- Floor of a quadcopter's body: four arm roots lie on it, and cargo hangs below. 500 a year.
- Datum: body centre, x sideways, y aft; mm.
- Arm screws, M4: (±47.8, ±61.3), (±38.1, ±75.3), (±12, ±48). Arm ends stop being clamped 8 mm outboard of the outer pairs.
- M3 screws: (±32, ±37), (±15.25, ±15.25), posts at (±23, -125) and (±19, 164).
- Video transmitter: M3 on a 30.5 square about (0, 120); it runs warm.
- Two upright camera plates at x = ±14, each with a tab 12 long and 3 thick at y = -130, reaching 2.8 down.
- Cargo: 6 kg on two 20 mm straps, one ahead of the arms and one behind.
- Each motor, at (±251, ±214), lifts up to 45 N.
- Outdoors, -10 to +40 °C. The shop's dust extraction isn't safe for conductive dust.

Everything here is a hole pattern in one plane, so the plate is routed from flat sheet. Phenolic laminate gives no conductive dust. It is 3 mm thick, which also hides the 2.8 mm tabs.

The outline follows the load. Four lobes reach out under the arm roots, about 115 mm across, and end 8 mm beyond the outer screws. Between them the waist draws in, and a narrow nose and tail carry posts, camera, transmitter and cargo straps. The whole plate is 346 mm long.

Each cargo strap takes about 59 / 2 = 30 N in steady flight. Its two slots are 26 mm long, so a 20 mm strap passes freely, and it bears on the solid plate between them: 10 mm at the front, 26 mm at the rear.

The tab slots are 3.3 mm wide and 14.6 mm long with round ends, which clear the tabs' square corners. Two slots under the transmitter let air reach it. Screw holes are 4.3 and 3.2 mm.

The part in CadQuery (millimetres):

```python
"""Bottom plate."""

import math
import cadquery as cq

MOTOR_X, MOTOR_Y = 251, 214  # a wide X, 660 on the diagonal
ARM_ANGLE = 35
PLATE_T = 3
POST_SHORT = 25
ROTORS = {"front left": (1, -1, -1, -6.5), "front right": (-1, -1, 1, -56), "rear right": (-1, 1, -1, 12.5), "rear left": (1, 1, 1, 45)}
CORNERS = [(side, end) for side, end, _, _ in ROTORS.values()]
M3_CLEAR = 3.2
M4_CLEAR = 4.3
STACK_PITCH = 30.5  # the usual square of flight stacks and transmitters
FRONT_POST, MIDDLE_POST, REAR_POST = (23, -125), (32, 37), (19, 164)
LOBE_S, LOBE_HALF = 246, 14.5  # where the clamp ends
OUTER_BOLT, INNER_BOLT = (254, 8.5), (12, 48)  # s and v; x and y
NOSE_EDGE = [(17, -156, 5), (30, -134, 8), (31, -118, 6), (24, -108, 15), (25, -84, 8)]
TAIL_EDGE = [(26, 86, 8), (24, 146, 20), (27, 160, 6), (24, 173, 6), (11, 190, 4)]
WAIST_EDGE = [(40, 34, 20), (32, 15, 20)]
BOTTOM_SLOTS = [(8, -98, 26, 6), (15, 82, 26, 4), (6, 120, 20, 5)]  # two pairs for cargo straps, over bare plate, and vents under the transmitter
CHEEK_X = (POST_SHORT + PLATE_T) / 2
TAB_Y = -130
TAB_L = 12
TAB_PLAY = 0.3
VTX_Y = 120


def sin(angle):
    return math.sin(math.radians(angle))


def cos(angle):
    return math.cos(math.radians(angle))


def arm_to_plan(s, v):
    """A point of the rear left arm in the aircraft's plan."""
    return MOTOR_X - s * cos(ARM_ANGLE) + v * sin(ARM_ANGLE), MOTOR_Y - s * sin(ARM_ANGLE) - v * cos(ARM_ANGLE)


def four(*points):
    return [(side * x, end * y) for side, end in CORNERS for x, y in points]


def pair(*points):
    return [(side * x, y) for x, y in points for side in (1, -1)]


OUTER_BOLTS = [arm_to_plan(OUTER_BOLT[0], way * OUTER_BOLT[1]) for way in (1, -1)]
ARM_BOLTS = [*OUTER_BOLTS, INNER_BOLT]
STACK_BOLT = (STACK_PITCH / 2, STACK_PITCH / 2)
VTX_BOLTS = [(x, VTX_Y + y) for x, y in four(STACK_BOLT)]
LOBE_EDGE = [(*arm_to_plan(LOBE_S, -LOBE_HALF - 1), 5), (*arm_to_plan(LOBE_S, LOBE_HALF + 1), 5), *WAIST_EDGE]
SIDE_EDGE = [(x, -y, r) for x, y, r in LOBE_EDGE] + LOBE_EDGE[::-1]


def outline(corners):
    """A closed wire through corners (x, y, radius)."""
    points, arcs = [cq.Vector(x, y) for x, y, _ in corners], []
    for before, at, after, (_, _, radius) in zip(points[-1:] + points, points, points[1:] + points, corners):
        a, b = (before - at).normalized(), (after - at).normalized()
        half = math.acos(a.dot(b)) / 2
        reach = radius / math.tan(half)
        middle = at + (a + b).normalized() * (radius / math.sin(half) - radius)
        arcs.append((at + a * reach, middle, at + b * reach))
    wire = cq.Workplane("XY").moveTo(arcs[-1][2].x, arcs[-1][2].y)
    for start, middle, end in arcs:
        wire = wire.lineTo(start.x, start.y).threePointArc((middle.x, middle.y), (end.x, end.y))
    return wire.close()


def symmetric(half):
    return outline(half + [(-x, y, r) for x, y, r in reversed(half)])


plate = symmetric(NOSE_EDGE + SIDE_EDGE + TAIL_EDGE).extrude(PLATE_T).faces(">Z").workplane()

# Slots along the body on both sides, with the two that take the cheeks' tabs
for x, y, length, width in [*BOTTOM_SLOTS, (CHEEK_X, TAB_Y, TAB_L + PLATE_T - 0.4, PLATE_T + TAB_PLAY)]:
    plate = plate.pushPoints(pair((x, y))).slot2D(length, width, 90).cutThruAll()

plate = (
    plate.pushPoints(four(*ARM_BOLTS))
    .hole(M4_CLEAR)
    .pushPoints([*four(MIDDLE_POST, STACK_BOLT), *pair(FRONT_POST, REAR_POST), *VTX_BOLTS])
    .hole(M3_CLEAR)
)

result = plate
```
